Job: the bearing in the small eye of an aluminium connecting rod. The eye is 5 mm H7 and the rod is 5 mm thick there. A hardened, ground pin of 3 mm passes through and is fixed in the part that the rod drives.

Taking the rod's side face as datum, a 1.2 mm oil hole crosses the eye at 2.5 mm, along the rod, and oil arrives from the crank side and must leave on the far side.

The rod swings only 1.5° each way, about 200 times a second, under up to 130 N in one direction and 110 N in the other. The liner must stay fixed in the warm rod. Quantity: 300 a year.

A swing of 1.5° each way moves the pin's surface by only 0.08 mm. Needles would rock on the same spot and dent it, so this is a plain bush in phosphor bronze. The pressure is modest: 130/(3 × 5) = 8.7 MPa.

The outside is 5.02 mm, a press fit in the 5 H7 eye. The bore is 3.01 mm, which leaves 0.01 for the oil film; more play would knock at each reversal. That makes the wall 1 mm. Length equals the rod's thickness, 5 mm. A 0.3 mm chamfer at each end of the outside helps it into the eye.

A 1.2 mm hole goes through both walls at mid-length, so oil enters on one side of the pin and leaves on the other.

Outside and reamed bore are made in one chucking, which keeps the thin wall even; the oil hole follows. The liner is pressed in with its oil hole in line with the rod's. The 0.02 mm of interference then closes the bore by about 0.006 mm, which would leave the pin only 0.004 of play, so the bore is reamed to 3.01 mm once more in the rod.

The part in CadQuery (millimetres):

```python
"""Liner."""

import cadquery as cq

TIGHT = 0.02  # interference of a pressed bush
WRIST_PLAY = 0.01  # of the wrist pin in its liner, taken up by the oil film
EDGE = 0.3  # chamfer on small pieces
CRANK_W = 5
WRIST_D = 3
LINER_D = 5
OIL_HOLE = 1.2

liner = (
    cq.Workplane("XY")
    .circle((LINER_D + TIGHT) / 2)
    .circle((WRIST_D + WRIST_PLAY) / 2)
    .extrude(CRANK_W)
)
liner = liner.faces("|Z").edges(cq.selectors.RadiusNthSelector(-1)).chamfer(EDGE)
liner = liner.faces("|Z").edges(cq.selectors.RadiusNthSelector(0)).chamfer(0.2)

oil_hole = (
    cq.Workplane("XZ", origin=(0, 0, CRANK_W / 2))
    .circle(OIL_HOLE / 2)
    .extrude(LINER_D, both=True)
)

result = liner.cut(oil_hole)
```
